Two folding arms of a cargo drone each swing on a pin between an upper and a lower cheek. Design the piece that forms both upper cheeks and ties them across the body.

Datum: its underside, on the centre line; x aft, y sideways, z up, in mm.

- It lies on two beams: M5 screws at x −46, 2, 50 and a 5 mm dowel at −22, all at y ±185; and on a crossbeam: M5 at x 1, y ±45, ±135.
- Pins: 12 mm, axes through (−34, ±334, −43), leaning 9° outward at the top along arms that point 40.8° off forward. The cheeks' gap is 80, centred there. Each pin's head lies on top of this piece, and the 1.1 mm of shank under it is relieved to 11.4.
- M5 stop posts: one parallel to each pin, 42 outward along the arm and 41.7 to its forward side; one upright at (12, ±296.5).
- It takes M4 studs at (−32, ±160), M5 studs at (22, ±96.5), and a hatch fastener's 15 mm T-head at (−24, 0).
- Each pin pushes with 4.9 kN along its arm.
- 120 a year, outdoors.

One plate across the body lets the two arms' sideways thrusts cancel in it, instead of prying at the beams. I cut it from 4 mm 7075-T6. The relief under the pin's head leaves 2.9 mm of that to bear, so the bearing stress is 4,900 / (12 × 2.9) = 141 MPa.

The middle is a strap 64 mm wide. Beside its 28 mm lightening slot and the 5 mm stud hole, 124 mm² remain. The sideways share of 3.2 kN gives 26 MPa there. The slanting thrust also bends the strap in its plane, since at the beam screws its line passes 142 mm aft of the centroid of those 124 mm². If those screws hold the plate only fore and aft, that makes 3.2 kN × 142 mm = 454 N m. On a section modulus of 1,930 mm³ this adds 235 MPa at the rear edge. The sum, about 260 MPa, is roughly half of 7075-T6's yield strength of 500 MPa.

The ears must stand square to the leaning pins, so each is bent down by 9°. The inside radius of 20 mm is five thicknesses, since this hard temper cracks in tight bends.

Bending shifts holes. The pin holes are therefore reamed, and the stud holes tapped, in a jig afterwards, so that each pin lines up with its lower cheek.

A short tongue at the front carries an 18 × 8.5 mm slot. The T-head passes it crosswise and locks after a quarter turn.

CAD program (FreeCAD, mm):

```python
"""Front upper yoke."""

import math
import FreeCAD as App
import Part
from FreeCAD import Vector

X, Y, Z = Vector(1, 0, 0), Vector(0, 1, 0), Vector(0, 0, 1)
MOTOR_X, FRONT_MOTOR_Y = 765, 835
FRONT_X = -150  # the crossbeam
FRONT_PIN_X, FRONT_Y = -184, 334  # the fold hinges
FRONT_ANGLE = math.degrees(math.atan2(FRONT_MOTOR_Y - FRONT_Y, -MOTOR_X - FRONT_PIN_X))
FRONT_FOLD = 135
EAR_LEAN, EAR_BEND, EAR_R = 9, 17, 20  # the front forks are bent down 17 behind their pins, so that the arms rise as they fold
CLEAR = {2.5: 2.9, 3: 3.4, 3.5: 4, 4: 4.5, 5: 5.5, 6: 6.6, 8: 8.1}  # holes that screws pass through
BEAM_H = 80
BEAM_W = 40
BEAM_Y = 205
BOLT_Y, BAY_HALF = BEAM_Y - BEAM_W / 2, BEAM_Y - BEAM_W
CROSS_BOLTS = (-135, -45, 45, 135)
CROSS_BOLT_X = 1
YOKE_T, STRAP = 4, 32  # a yoke spans the body and carries one cheek of two hinges; STRAP is half its width
SIDE_BOLTS = (-46, 2, 50)
DOWEL_X = -22
HATCH_POST = (-32, 160)
LATCH_X = -174
LATCH_STUD = 6
LATCH_BAR = 15
KEEPER_W = 30
LATCH_SLOT = (LATCH_BAR + 3, LATCH_STUD + 2.5)  # passes a T head
TRAY_T = 1.5
PACK_W = 130
PACK_PLAY = 2
PACK_Y = BAY_HALF - TRAY_T - PACK_PLAY - PACK_W / 2
RETAINER_X = 22
PIN_D = 12
SLEEVE_D = 66
POST_ALONG = 42
BUMPER_D = 18
BUMPER_SQUEEZE = 0.3
POST_ASIDE = (SLEEVE_D + BUMPER_D) / 2 - BUMPER_SQUEEZE  # the rubber yields until the bolt drops in, and then takes up its play
STOP_D = 5


def pos(x, y, z):
    return App.Placement(Vector(x, y, z), App.Rotation())


LEAN = App.Placement(Vector(), App.Rotation(Y, EAR_LEAN))
EAR = App.Placement(Vector(FRONT_PIN_X - FRONT_X, FRONT_Y, 0), App.Rotation(Z, FRONT_ANGLE))  # the right front pin in the flat yoke, x along the arm
EAR_ALLOWANCE = math.radians(EAR_LEAN) * (EAR_R + YOKE_T / 2)
# How far the yoke's corner lies ahead of the fork's, and how far before that corner its bend starts.
AHEAD, BEFORE = [length * math.tan(math.radians(EAR_LEAN / 2)) for length in ((BEAM_H + YOKE_T) / 2, EAR_R + YOKE_T / 2)]


def fold_post():
    """The place of the right arm's fold post on the plate."""
    fork = EAR * pos(-EAR_BEND, 0, 0) * LEAN * pos(EAR_BEND, 0, 0)
    along = (fork.Rotation * App.Rotation(Z, -FRONT_FOLD) * LEAN.Rotation.inverted()).multVec(X)
    turn = App.Rotation(Z, math.degrees(math.atan2(along.y, along.x)))
    post = App.Placement(Vector(fork.Base.x, fork.Base.y, 0), turn).multVec(Vector(POST_ALONG, -POST_ASIDE, 0))
    return post.x, post.y


def on_ear(*spots):
    """Places about the pin, in the flat plate."""
    places = [EAR.multVec(Vector(along + 2 * (AHEAD - BEFORE) + EAR_ALLOWANCE, aside, 0)) for along, aside in spots]
    return [(p.x, p.y) for p in places]


# the right half's outline, from the strap's rear edge round the hinge to its front edge
YOKE_EAR = [(STRAP, 164), (62, 171), (62, 200), (24, 298), (2, 312),
            *on_ear((-28, -22), (14, -22), (27, -4), (27, 24), (53, 32), (53, 52), (0, 62), (-32, 62)),
            (-58, 171), (-STRAP, 125)]
YOKE_WINDOW = (-2, 242, 60)  # x, y and diameter
ROOT_WINDOW, STRAP_WINDOW, MIDDLE_WINDOW = (2, 160, 28), (66, 28), (66, 22)


def yoke_holes():
    """(x, y, diameter) on the right half of the flat plate."""
    return [(*on_ear((0, 0))[0], PIN_D),
            *((x, BOLT_Y, CLEAR[5]) for x in SIDE_BOLTS),
            *((CROSS_BOLT_X, y, CLEAR[5]) for y in CROSS_BOLTS if y > 0),
            (*on_ear((POST_ALONG, POST_ASIDE))[0], CLEAR[5]),
            (*fold_post(), CLEAR[5]),
            (DOWEL_X, BOLT_Y, STOP_D),
            (*HATCH_POST, 4),
            (RETAINER_X, PACK_Y, 5)]


def plate_of(edges):
    return Part.Face(Part.Wire(edges)).extrude(Vector(0, 0, YOKE_T))


def slot(a, b, width):
    """A slot-shaped plate about the line from a to b."""
    way = (b - a).normalize() * (width / 2)
    side = Vector(-way.y, way.x, 0)
    return plate_of([Part.LineSegment(a - side, b - side).toShape(),
                     Part.Arc(b - side, b + way, b + side).toShape(),
                     Part.LineSegment(b + side, a + side).toShape(),
                     Part.Arc(a + side, a - way, a - side).toShape()])


def upright_slot(length, width, x, y):
    reach = (length - width) / 2
    return slot(Vector(x, y - reach, 0), Vector(x, y + reach, 0), width)


def rounded_plate(spots, radius):
    """A plate with its corners rounded, except those on the middle line."""
    points = [Vector(x, y, 0) for x, y in spots]
    corners = []
    for before, at, after in zip(points[-1:] + points[:-1], points, points[1:] + points[:1]):
        if at.y == 0:
            corners.append((at,))
            continue
        u, v = (before - at).normalize(), (after - at).normalize()
        half = u.getAngle(v) / 2
        reach = radius / math.tan(half)
        middle = at + (u + v).normalize() * (radius / math.sin(half) - radius)
        corners.append((at + u * reach, middle, at + v * reach))
    edges = []
    for corner, following in zip(corners, corners[1:] + corners[:1]):
        if len(corner) == 3:
            edges.append(Part.Arc(*corner).toShape())
        edges.append(Part.LineSegment(corner[-1], following[0]).toShape())
    return plate_of(edges)


def yoke_blank():
    """The right half of the flat plate."""
    plate = rounded_plate([(-STRAP, 0), (STRAP, 0), *YOKE_EAR], 8)
    cuts = [upright_slot(*STRAP_WINDOW, 0, 90)]  # lightening windows
    for x, y, d in (ROOT_WINDOW, YOKE_WINDOW, *yoke_holes()):
        cuts.append(Part.makeCylinder(d / 2, YOKE_T + 2, Vector(x, y, -1)))
    return plate.cut(cuts)


def ear_bend():
    """Where the right ear's bend starts on the plate's underside, and the move that takes the flat ear to its place."""
    start = EAR * pos(AHEAD - BEFORE - EAR_BEND, 0, 0)
    return start, start * pos(0, 0, -EAR_R) * LEAN * pos(-EAR_ALLOWANCE, 0, EAR_R) * start.inverse()


def make_front_upper_yoke():
    start, move = ear_bend()
    blank = yoke_blank()

    def beyond(along):
        box = Part.makeBox(200, 300, 40, Vector(0, -150, -20))
        return box.transformed((start * pos(along, 0, 0)).toMatrix())

    ear = blank.common(beyond(EAR_ALLOWANCE)).transformed(move.toMatrix())
    flat = blank.cut(beyond(0))
    back = start.inverse()
    root = [f for f in flat.Faces if all(abs(back.multVec(v.Point).x) < 1e-4 for v in f.Vertexes)][0]
    bend = root.revolve(start.multVec(Vector(0, 0, -EAR_R)), start.Rotation.multVec(Y), EAR_LEAN)
    half = flat.fuse([bend, ear]).removeSplitter()

    # the keeper of a hatch latch
    latch_x = LATCH_X - FRONT_X
    keeper = slot(Vector(0, 0, 0), Vector(latch_x, 0, 0), KEEPER_W)
    plate = half.fuse([half.mirror(Vector(0, 0, 0), Y), keeper])
    plate = plate.cut([upright_slot(*LATCH_SLOT, latch_x, 0), upright_slot(*MIDDLE_WINDOW, 0, 0)])
    return plate.removeSplitter()


result = make_front_upper_yoke()
Part.show(result)
```
